The front caster of a robot vacuum swivels on a short upright pin, and that pin is your job. It stands in a well, 20 mm deep, in the underside of the chassis. Heights count from the roof of this well, upward.

The chassis has a plain 4.14 mm plastic bore from 0 to 8, in which the pin turns. An E-clip for a 3.2 mm groove, 0.6 mm thick, lies on top of it; above that the room is free to 20. Below, the plastic fork has a 3.96 mm bore from −1 to −8.8, and the pin must stay fast in it. The caster's wheel turns just under the fork's roof, so nothing may come out there.

The robot can stand on the caster with 35 N. When it runs against a sill, the caster takes 34 N sideways at about −20. Wet floors are normal. 200,000 a year.

Bending decides the thickness. A push of 34 N, 20 mm below the chassis' bore, gives 680 N·mm, and a 4 mm steel pin then sees about 110 MPa. Cold-headed C10C carries that easily. Zinc plating keeps it from rusting on wet floors.

A collar 7 mm across and 1 mm thick fills the gap between fork and chassis. It carries the 35 N upward on about 25 mm², or 1.4 MPa on the plastic. Heading upsets this collar from 4 mm wire; turning would cut two thirds of a 7 mm bar away.

The lower end is pressed 7.5 mm into the fork with 0.04 mm of interference, and stops 0.3 mm short of the fork's roof. The upper end turns in the chassis with 0.14 mm of play. Its groove is 3.2 mm across and 0.65 mm wide and starts at 8.2, so its upper face lies at 8.85. The clip's top lies at 8.6 when it rests on the chassis, which leaves 0.25 mm of lift. Both ends are chamfered to find their bores.

The model, in CadQuery:

```python
"""Caster stem. Heights count from the floor here: the brief's 0 lies at CASTER_ROOF, 30."""

import cadquery as cq

CASTER_D = 20
CASTER_ROOF = 30
STEM = 4
CLIP_Z = CASTER_ROOF + 8.2


def turned(*points, centre=(0, 0)):
    """A ring or disc about an upright axis, from its section (radius, height)."""
    return (
        cq.Workplane("XZ", origin=(*centre, 0))
        .polyline(points)
        .close()
        .revolve(360, (0, 0, 0), (0, 1, 0))
    )


def stem_profile(grooved=True):
    r, foot, clip = STEM / 2, CASTER_D + 1.5, CLIP_Z
    groove = [(r, clip), (1.6, clip), (1.6, clip + 0.65), (r, clip + 0.65)] if grooved else []
    return [
        (0, foot),
        (r - 0.3, foot),
        (r, foot + 0.3),
        (r, CASTER_ROOF - 1),
        (3.5, CASTER_ROOF - 1),
        (3.5, CASTER_ROOF),
        (r, CASTER_ROOF),
        *groove,
        (r, clip + 2.2),
        (r - 0.3, clip + 2.5),
        (0, clip + 2.5),
    ]


stem = turned(*stem_profile())

result = stem
```
